- Carries a motor's power receptacle above the frame and covers the leads below it. Datum: the receptacle's axis.
- Receptacle: flange 44.5 square, screws M3 on a 34.9 square with sealing washers under their heads, back 33 across reaching 10 below the flange with its solder cups.
- The same screws run on into the frame's flat top, which ends 27.5 behind the axis; the lower gasket must lie wholly on it.
- To be covered on the frame: a 25 x 12 lead opening, long side across, centred 13 behind the axis; an earth screw, 8 across, 24.5 in front and 8 aside.
- Four leads, 80 to 95 long, fold up inside, so the receptacle can be lifted for soldering.
- Flat gaskets, 2 thick, above and below, to be squeezed to 1.5; box and receptacle must be earthed through to the frame.
- Room: 63 wide, 35 behind the axis, flange at most 45 above the frame.
- IP65, about 106 °C, 12,000 a year.

A thin hollow shell with inner columns, 12,000 times a year, is a pressure die casting; A380 fills 2.2 walls.

The foot is 47 wide and runs from 25.5 behind the axis to a curved nose 37 in front, which covers opening and earth screw. The sides taper to 45 at the top, just over the flange's 44.5. At 27.6 high it leaves about 20 under the solder cups for the folded leads, and the flange sits 30.6 above the frame.

Four columns, tied to the walls, take the screws straight through in 3.4 holes. The clamping force thus goes down metal and not through the roof. Each column ends top and bottom in a pad, 5.2 across and 1.5 high. The pads stop the squeeze of both gaskets and, left bare of paint, pass the earth from shell to frame.

The roof opening is about 34 wide for the 33 back.

The model, in CadQuery:

```python
"""Connector box."""

import cadquery as cq

CLEARANCE = {2: 2.2, 2.5: 2.7, 3: 3.4, 4: 4.5, 6: 6.6, 8: 9}
DRAFT = 1.5
CORE_DRAFT = 3
GASKET_GAP = 1.5
STOP_D = 5.2
BOX_H = 27.6
BOX_R = 2.5
NOSE_FACET = 2
BOX_ROWS = ((0, 47, 25.5, -34.5, -37), (BOX_H / 2, 46, 24.8, -33.2, -35.7), (BOX_H, 45, 24, -30, -32.5))
BOX_WALL, BOX_ROOF, BOX_OPENING, BOX_COLUMN_D = 2.2, 2.5, 34, 6.6
RECEPTACLE_M = 3
POWER = dict(holes=34.9)


def square(side):
    return [(a * side / 2, b * side / 2) for a, b in ((1, 1), (-1, 1), (-1, -1), (1, -1))]


def bowed_face(lower, nose, z):
    """A face that is symmetric about X, from the points of its lower half and the top of its bowed front."""
    points = lower + [(x, -y) for x, y in reversed(lower)]
    wire = (
        cq.Workplane("XY", origin=(0, 0, z))
        .polyline(points)
        .threePointArc((nose, 0), points[0])
        .wire()
        .val()
    )
    return cq.Face.makeFromWires(wire)


def box_section(row):
    z, width, back, front, nose = row
    half = width / 2
    face = bowed_face([(front, -half), (back, -half)], nose, z)
    face = face.chamfer2D(NOSE_FACET, [v for v in face.Vertices() if v.X < 0])
    face = face.fillet2D(1, [v for v in face.Vertices() if v.X < 0])
    face = face.fillet2D(BOX_R, [v for v in face.Vertices() if v.X > 0])
    return face.outerWire()


def box_room(row, wall, column):
    """The hollow of the connector box, less the four screw columns that are tied to its walls."""
    z, width, back, front, nose = row
    half, back, front, nose = width / 2 - wall, back - wall, front + wall, nose + wall
    span = POWER["holes"] / 2
    tip = span - column / 2
    lower = [
        (front, -half),
        (-span - column / 2, -half),
        (-span - column / 2, -tip),
        (-span + column / 2, -tip),
        (-span + column / 2, -half),
        (tip, -half),
        (tip, -tip),
        (back, -tip),
    ]

    def is_tip(v):
        return abs(abs(v.Y) - tip) < 0.01 and v.X < span

    face = bowed_face(lower, nose, z)
    face = face.fillet2D(1.2, [v for v in face.Vertices() if not is_tip(v)])
    face = face.fillet2D(0.45 * column, [v for v in face.Vertices() if is_tip(v)])
    return face.outerWire()


def box_core():
    room = cq.Solid.makeLoft(
        [
            box_room(BOX_ROWS[0], BOX_WALL, BOX_COLUMN_D),
            box_room((BOX_H - BOX_ROOF, *BOX_ROWS[-1][1:]), BOX_WALL, BOX_COLUMN_D + 1.8),
        ],
        True,
    )
    opening = cq.Workplane("XY").circle((BOX_OPENING + 1.6) / 2).extrude(BOX_H, taper=DRAFT)
    return cq.Workplane(obj=room).union(opening)


def connector_box_casting():
    casting = (
        cq.Workplane(obj=cq.Solid.makeLoft([box_section(row) for row in BOX_ROWS]))
        .faces(">Z")
        .edges()
        .fillet(0.8)
        .cut(box_core())
    )
    for z, way in ((0, -1), (BOX_H, 1)):
        stops = (
            cq.Workplane(cq.Plane(origin=(0, 0, z), xDir=(1, 0, 0), normal=(0, 0, way)))
            .pushPoints(square(POWER["holes"]))
            .circle(STOP_D / 2)
            .extrude(GASKET_GAP, taper=2 * CORE_DRAFT)
        )
        casting = casting.union(stops)
    return casting


screw_holes = (
    cq.Workplane("XY", origin=(0, 0, -GASKET_GAP))
    .pushPoints(square(POWER["holes"]))
    .circle(CLEARANCE[RECEPTACLE_M] / 2)
    .extrude(BOX_H + 2 * GASKET_GAP)
)

result = connector_box_casting().cut(screw_holes)
```
